- A waitress robot's bow tie, with a band round the neck. It is decoration, and it hides a joint.
- Neck: 82 mm across. Height 0 is the top of the torso; the neck starts 2 mm higher, and that gap must be covered all round. The tie slips on from below, before the neck is set on the torso.
- The torso below is 82 mm across at its top too, and widens from about 9 mm further down. It may rise by 1 mm in warm rooms and must slide freely behind the bow.
- Two M3 threads in the neck, 8 mm above the datum and 25 degrees either side of the back.
- A microphone with a foam ball of 16 mm sits in front of the neck, its centre 16 mm up and 8 mm ahead of the neck's face; leave it free.
- It should look like tied cloth, hang slightly lower in front, and be no wider than 130 mm.
- Guests touch it, staff wipe it. 150 a year.

Folds, a knot and a closed band in one piece would need a complicated mould, so this is printed in PA12 and painted.

The band is 2 mm thick and 14 mm high, with 0.3 mm of play round the neck. It tilts by 7 degrees, so the bow hangs low in front and the band rises at the back to meet the two screws. Over the neck's width that tilt moves it about 5 mm up or down, and 14 mm of height covers the gap at both ends with a lap of 1 mm. At 8 degrees the lap would be only 0.3 mm, and the screws' play of 0.2 mm and the scatter of the print could open a slit at the back.

Each wing is lofted through four sections that grow from 15 mm high at the knot to 48 mm at the tip, with a fold in the front. The bow is 112 mm wide. The knot is 16 mm wide with rounded edges and stays below the microphone.

Under the band the back of the knot is relieved by a cone, so the torso can slide up behind it. A small clasp on the left completes the band. Two 3.4 mm holes take the screws.

The part in FreeCAD (millimetres):

```python
"""Bow tie. z counts from the floor, and the brief's height 0 is at NECK_LOW. The front is -y and the left +x."""

import FreeCAD as App
import Part
from FreeCAD import Vector

NECK_LOW = 1284
NECK_R = 41
BAND_Z, BAND_TILT, BAND_H, BAND_T = NECK_LOW + 1, 7, 14, 2
BOW_HALF, BOW_H, BOW_Y = 56, 48, -54
CLASP, CLASP_ANGLE = (8, 17, 4), 75
NAPE_Z, NAPE_ANGLES = 1292, (155, 205)


def pierce(shape, holes):
    """Drills each (place, diameter, depth) down its place's z, through a wall that may be curved."""
    for place, d, depth in holes:
        drill = Part.makeCylinder(d / 2, 2 * depth, Vector(0, 0, -depth))
        shape = shape.cut(drill.transformed(place.toMatrix()))
    return shape


def on_neck(angle, z, r):
    turn = App.Placement(Vector(0, 0, 0), App.Rotation(Vector(0, 0, 1), angle))
    return turn * App.Placement(Vector(0, -r, z), App.Rotation(Vector(1, 0, 0), 90))


tilted = App.Placement(Vector(0, 0, BAND_Z), App.Rotation(Vector(1, 0, 0), BAND_TILT))

band = Part.makeCylinder(NECK_R + 2 * BAND_T, BAND_H, Vector(0, 0, -BAND_H / 2))
band = band.transformed(tilted.toMatrix())
band = band.common(Part.makeCylinder(NECK_R + 0.3 + BAND_T, 4 * BAND_H, Vector(0, 0, BAND_Z - 2 * BAND_H)))

knot = Part.makeBox(16, 22, 21, Vector(-8, BOW_Y + 2 - 11, -10.5))
knot = knot.makeFillet(4, [e for e in knot.Edges if e.CenterOfMass.y < BOW_Y])
parts = [knot.transformed(tilted.toMatrix())]

for s in (1, -1):
    sections = []
    for x, high, thick, fold in ((4, 15, 9, 2), (24, 32, 13, 5), (44, 45, 11, 3), (BOW_HALF, BOW_H, 5, 0.5)):
        points = [(thick / 2, 0), (thick / 3, 0.4 * high), (0, high / 2), (-thick / 2, high / 4),
                  (fold - thick / 2, 0), (-thick / 2, -high / 4), (0, -high / 2), (thick / 3, -0.4 * high)]
        curve = Part.BSplineCurve()
        curve.interpolate(Points=[Vector(s * x, BOW_Y + y, z) for y, z in points], PeriodicFlag=True)
        sections.append(Part.Wire([curve.toShape()]))
    bow = Part.makeLoft(sections, True, False, False, 8)
    parts.append(bow.transformed(tilted.toMatrix()))

clasp = Part.makeBox(*CLASP, Vector(-CLASP[0] / 2, -CLASP[1] / 2, 0))
clasp = clasp.makeFillet(1.5, [e for e in clasp.Edges if abs(e.CenterOfMass.z - CLASP[2] / 2) < 0.01])
slot_w, slot_h = CLASP[0] / 4, BAND_H - BAND_T
clasp = clasp.cut(Part.makeBox(slot_w, slot_h, CLASP[2] + 2, Vector(-slot_w / 2, -slot_h / 2, -1)))
parts.append(clasp.transformed((tilted * on_neck(CLASP_ANGLE, 0, NECK_R)).toMatrix()))

tie = band.multiFuse(parts).removeSplitter()
tie = tie.cut(Part.makeCylinder(NECK_R + 0.3, 8 * BAND_H, Vector(0, 0, BAND_Z - 4 * BAND_H)))
tie = tie.cut(Part.makeCone(NECK_R + BAND_T, NECK_R + 0.3, 0.75 * BAND_H, Vector(0, 0, BAND_Z - 1.5 * BAND_H)))  # the torso slides behind the knot
tie = pierce(tie, [(on_neck(a, NAPE_Z, NECK_R), 3.4, 7) for a in NAPE_ANGLES])

result = tie.removeSplitter()
Part.show(result)
```
